- Raises and lowers a plotter's pen by half a turn of a small motor.
- Shaft: 5 mm, with a flat 2 mm from its axis.
- Follower: a 4 mm steel dowel above the shaft, to be moved through 10 mm.
- Stop pin: a 3 x 12 mm dowel carried by this part, 12.5 mm from the shaft's axis and 20° clockwise from the cam's high point, seen from the motor. It sticks out 3 mm from the face toward the motor.
- Room: 10 mm between two plates. A guide rail ends 17.5 mm below the shaft's axis.
- Load: 2 N from the pen, and about 10 N on the stop pin when the motor runs against its stop at each start.
- Dry running, paper dust.
- It must come off the shaft for service.
- 2,000 a year.

A round disc bored off centre needs no profile milling, so it comes straight off the lathe. A 5 mm offset gives the 10 mm stroke. At 22 mm diameter it reaches 16 mm from the shaft and passes the guide rail by 1.5 mm, with 3.5 mm of wall on the thin side of the bore. It is 9 mm thick, which leaves 0.5 mm to each plate.

Free-cutting brass C360 turns, reams and taps cleanly and runs against the steel dowel. It is nickel plated.

An M3 set screw bears on the shaft's flat. It enters from the high side, where the wall is thickest, through a 3.4 mm relief 7 mm deep, so that a short screw reaches the shaft.

The stop pin is pressed into a 2.98 mm hole. Its 20° offset leaves 1.1 mm of metal beside the screw's relief; in line with the high point, the two would meet.

The part in OpenSCAD (millimetres):

```openscad
/*
Cam. A round disc, bored off centre; its set screw bears on the shaft's flat.

The origin is the disc's centre, on the face toward the motor. The shaft's axis is at y = -5, the high point toward +y.
*/

$fn = 96;

CLEAR = [[3, 3.4], [4, 4.5], [5, 5.5]];  // ISO 273 clearance holes
SHAFT_D = 5;
THROW = 5;
CAM_D = 22;
CAM_T = 9;
CAM_SCREW = 3;
CAM_RELIEF = 7;
HOME_SEAT = 2.98;
HOME_R = 12.5;
HOME_ANGLE = 20;
HOME_PIN = [-HOME_R * sin(HOME_ANGLE), HOME_R * cos(HOME_ANGLE) - THROW];

eps = 0.01;

module cam() {
    difference() {
        linear_extrude(CAM_T)
            difference() {
                circle(d = CAM_D);
                translate([0, -THROW]) circle(d = SHAFT_D);
                translate(HOME_PIN) circle(d = HOME_SEAT);
            }

        // set screw, from the high point into the shaft's bore
        translate([0, CAM_D / 2, CAM_SCREW])
            rotate([90, 0, 0]) {
                cylinder(d = 3, h = CAM_D / 2 + THROW);
                translate([0, 0, -eps])
                    cylinder(d = lookup(3, CLEAR), h = CAM_RELIEF + eps);
            }
    }
}

cam();
```
